This rod carries the whole thrust of a twin-cartridge gun from two gripping plates to the pistons. Distances run back from the front face of the pusher's hub.

- The pusher's hub, 1.9 mm thick with an 8.4 mm hole, sits at 0 between two thin M8 × 1 nuts, 4 mm high. The pushing face is 6.5 mm ahead, and the rod must stay behind it.
- A yoke 4.76 mm thick, with the same hole and nuts, has its front face at 310.4 mm, and can bend the rod there with up to 8.25 Nm.
- In between, the rod slides through holes of 8.2 and 8.4 mm, and hardened plates with holes of 8.1 and 8.2 mm bite it anywhere along the stroke.
- Thrust 1.5 kN. The plates add a bending couple of up to 24 Nm, and each biting edge presses with about 7.5 kN.

It works in wet and dust. The gun is price-sensitive; 50,000 rods a year.

The couple sets the diameter: 24 Nm on a 7.94 mm bar gives 490 MPa. Tempered 42CrMo4 yields at about 750 MPa, so it carries this; a 6 mm bar would reach 1,130 MPa.

To keep the price down I use bright bar at its stock size, 7.938 mm, without grinding. It lies within the major diameter of M8 × 1, so both ends can be threaded on the full bar, and it passes through every hole named.

The length is 325.2 mm. At each end it stands 1 mm proud of the outer nut, which leaves the front tip 1.5 mm behind the pushing face. Chamfers of 0.7 mm start the nuts and help the rod through the plates.

The stretch that the plates bite is induction-hardened; the threads are left tough, because the yoke bends the rod at the rear one. Zinc protects it, though the plates will leave fine marks through it.

CAD program (FreeCAD, mm):

```python
"""Driven rod, from its front tip at z = 0 toward the rear; the front face of the pusher's hub is at z = 5.

The X values count from the nose of the gun's body, 228.9 mm behind that face.
"""

import FreeCAD as App
import Part
from FreeCAD import Vector

BAR_D = 7.938
NUT_H = 4
CRADLE_L = 232
PLATE_T = 3.42
FRONT_X = -PLATE_T - CRADLE_L
PROUD = 1
TIP_CHAMFER = 0.7
YOKE_X = 81.5
YOKE_T = 4.76
PUSHER_T = 1.9
PUSHER_DEPTH = 6.5
HUB_X, YOKE_BACK = FRONT_X + PUSHER_DEPTH + PUSHER_T, YOKE_X + YOKE_T
ROD_END = YOKE_BACK + NUT_H + PROUD
DRIVEN_L = ROD_END - (HUB_X - PUSHER_T - NUT_H - PROUD)

rod = Part.makeCylinder(BAR_D / 2, DRIVEN_L)
tip_edges = [e for e in rod.Edges if isinstance(e.Curve, Part.Circle)]
result = rod.makeChamfer(TIP_CHAMFER, tip_edges)

Part.show(result)
```
